This is the housing of a slider that runs along a round tube and carries a machine's table. Its datum is the tube's axis, at mid-length.

Inside go magnet rings of 24.9 and end covers of 24.96 diameter, all in one row. Inverted circlips for a 25 bore, 1.2 thick, close the row at both ends, and their outer faces are 52.6 apart. Springy rings in the row press outward with about 100 N.

The table bolts to a flat face 17.5 from the axis with four M4 screws, 35 along by 19 across, centred, with 5 mm of full thread. It pushes with up to 140 N along the tube and 30 N down. The next slider's axis is 40 away. The whole cylinder may weigh 400 g, so keep this light. 3,000 a year.

The table's face at 17.5 suggests a 35 mm square, which leaves 5 mm to the next slider. A 25 bore through it leaves 5 mm of wall at the middle of each side. In aluminium that's 113 g, in steel 328.

At 3,000 a year a hollow 6063 extrusion pays: the bore is 40% of the section, and solid bar would turn it into chips. It's sawn to 57, finish-bored, grooved, tapped and anodised.

The circlip grooves are 26.2 × 1.3 with 2.2 of metal outside them. Against 240 N that lip sees 240 / (π × 25 × 2.2) = 1.4 MPa in shear.

The M4 holes are the tight spot, as the bore curves up beneath them. A short-lead tap needs only 6 mm for 5 of full thread, and the drill then stops 0.5 mm from the bore. The bore's edges are chamfered to let the row in.

CAD program (OpenSCAD, mm):

```openscad
// Slider body.

$fn = 192;
eps = 0.01;

EDGE = 0.3;
DRILL_POINT = 118;
TAP_ROOM = 1.5;
BODY_L = 57;
BODY_W = 35;
BODY_BORE = 25;
BODY_EDGE = 0.4;
BODY_FACE_D = 48.2;  // the corners are chamfered outside this circle
LOAD_ALONG = 35;
LOAD_ACROSS = 19;
LOAD_THREAD = 4;  // ISO 261 M4
LOAD_PITCH = 0.7;
LOAD_DEPTH = 5;
LOAD_SINK_D = 4.5;
LOAD_TAP_LEAD = 1.5;  // pitches: a form E tap, since the bore lies close below
LOAD_TAP_DEPTH = LOAD_DEPTH + LOAD_TAP_LEAD * LOAD_PITCH;
LOAD_DRILL_DEPTH = LOAD_TAP_DEPTH + TAP_ROOM * LOAD_PITCH;
CLIP_LIP = 2.2;
CLIP_GROOVE_D = 26.2;
CLIP_GROOVE_W = 1.3;

// Length of a twist drill's point.
function point_length(d) = d / 2 / tan(DRILL_POINT / 2);

// A diameter about the z axis, from z0 up to z1.
module round_step(d, z0, z1) {
    translate([0, 0, z0])
        cylinder(d = d, h = z1 - z0);
}

// A cone about the z axis, from d0 at z0 up to d1 at z1.
module taper(d0, d1, z0, z1) {
    translate([0, 0, z0])
        cylinder(d1 = d0, d2 = d1, h = z1 - z0);
}

// A blind hole with the drill's point, sunk from z = 0.
module drilling(d, depth) {
    rotate_extrude()
        polygon([
            [0, -depth - point_length(d)],
            [d / 2, -depth],
            [d / 2, d],
            [0, d]
        ]);
}

module tapped_hole(thread, pitch, depth, drill_depth, sink_d = 0) {
    drilling(thread - pitch, drill_depth);
    round_step(thread, -depth, eps);
    if (sink_d > 0)
        taper(0, sink_d + 2 * eps, -sink_d / 2, eps);
}

end = BODY_L / 2;

module section() {
    difference() {
        hull() {
            square([BODY_W, BODY_W - 2 * BODY_EDGE], center = true);
            square([BODY_W - 2 * BODY_EDGE, BODY_W], center = true);
        }
        circle(d = BODY_BORE);
    }
}

// One end of the body, reaching just past the middle.
module half_body() {
    difference() {
        intersection() {
            translate([0, 0, -eps])
                linear_extrude(end + eps)
                    section();
            taper(BODY_FACE_D + BODY_L + 4 * eps, BODY_FACE_D - 2 * eps, -2 * eps, end + eps);
        }
        taper(BODY_BORE - 2 * eps, BODY_BORE + 2 * EDGE + 2 * eps, end - EDGE - eps, end + eps);
        round_step(CLIP_GROOVE_D, end - CLIP_LIP - CLIP_GROOVE_W, end - CLIP_LIP);
    }
}

difference() {
    union() {
        half_body();
        mirror([0, 0, 1]) half_body();
    }
    // Load face
    for (x = [-1, 1] * LOAD_ACROSS / 2, z = [-1, 1] * LOAD_ALONG / 2)
        translate([x, BODY_W / 2, z])
            rotate([-90, 0, 0])
                tapped_hole(LOAD_THREAD, LOAD_PITCH, LOAD_TAP_DEPTH, LOAD_DRILL_DEPTH, LOAD_SINK_D);
}
```
